Where each leg of a spraying drone enters the body, the shell's floor has a window that must be shut against spray and wash water.

Take the window's centre as datum, x outward. The window is 43 mm along x and 25 mm wide. The leg's block passes through it, 22 mm wide, from x = -20 to x = 17.5 at the top; its outer face leans outward 17.5° on the way down. Above the floor lies a flat plate, 6.4 mm away. The shell's side wall cuts across one outer corner, 28 mm from the datum along a line 30° off x. The plate's edge runs parallel to that wall, only 24 mm from the datum. Two of the four windows are mirror images of the other two.

Nothing moves in use, but the shell comes off for service. Yearly need: 1,200.

A flat foam piece squeezed between floor and plate seals the window without close tolerances. It is cut from 9 mm closed-cell sheet and pressed to 6.4 mm, a squeeze of 29%.

The outline overlaps the window by 6 mm. At the corner near the shell's wall it is trimmed to fit, which still leaves about 4 mm of foam beside the window. The plate ends sooner, so only 0.5 mm of that is squeezed, too little to seal against the floor or the plate: the foam further in hangs over the window, with no floor to press it up. The piece must therefore be glued to the floor all round the window. It can't be glued to the plate as well, or it would tear when the shell comes off. So the plate's edge must move out 3 mm at this corner, to 27 mm from the datum: that squeezes 3.5 mm of foam beside the window, and stays 1 mm clear of the shell's wall. The glue goes on at fitting, so that both faces of the cut piece stay alike.

The opening for the block is 21.6 mm wide, so the foam grips each side by 0.2 mm, and it grips the inner end by the same. At the outer end the cut starts 0.2 mm clear at the top; the leaning face then presses into the foam lower down.

The piece is the same on both faces, so turning it over makes the mirrored one, and a single cutting pattern serves all four windows.

CAD program (CadQuery, mm):

```python
"""Leg gasket. Hugs a leg's block, and shuts its window in the shell's floor.

The origin is the body's centre, with z = 0 on the floor; the window's centre, the brief's datum, lies at x = 93.4, y = 54.
The foam is drawn unsqueezed.
"""

import math
import cadquery as cq

ARM_Z = 505
SHELL_PLAN = (147, 32, 139.5, 36)
SHELL_WALL = 1.6
GASKET_T = 9
GASKET_W = 6
GASKET_GRIP = 0.2
PLATE_T = 3
PLATE_GAP = 40
PLATE_OUT = PLATE_GAP / 2 + PLATE_T
SKID_X = 247
SKID_Z = 14
LEAN = 17.5
STRUT_Y = 54
COS, SIN = math.cos(math.radians(LEAN)), math.sin(math.radians(LEAN))
SEAT_W = 22
SEAT_REACH = 26
SEAT_UP = (ARM_Z - PLATE_OUT - SKID_Z) / COS

SEAT_X = SKID_X - SEAT_UP * SIN
SEAT_WINDOWS = [(sx * (SEAT_X - 6), y) for sx in (1, -1) for y in (-STRUT_Y, STRUT_Y)]
SEAT_WINDOW = (43, 25)

# The body's flat between two arms, drawn in by the wall and its clearance, trims the outer corner
flat_r, flat_w = SHELL_PLAN[2:]
flat_r -= SHELL_WALL + 2.5
flat = (
    cq.Workplane("XY")
    .rect(2 * flat_r, 2 * flat_w)
    .extrude(GASKET_T)
    .rotate((0, 0, 0), (0, 0, 1), 30)
)

# The leg's block, gripped on its sides
block_l = SEAT_REACH + SEAT_W / 2 / COS
block = (
    cq.Workplane("XY")
    .center(SEAT_X - SEAT_REACH + GASKET_GRIP + block_l / 2, STRUT_Y)
    .rect(block_l, SEAT_W - 2 * GASKET_GRIP)
    .extrude(GASKET_T)
)

gasket = (
    cq.Workplane("XY")
    .center(*SEAT_WINDOWS[1])
    .rect(SEAT_WINDOW[0] + 2 * GASKET_W, SEAT_WINDOW[1] + 2 * GASKET_W)
    .extrude(GASKET_T)
    .edges("|Z")
    .fillet(GASKET_W)
    .intersect(flat)
    .cut(block)
)

result = gasket
```
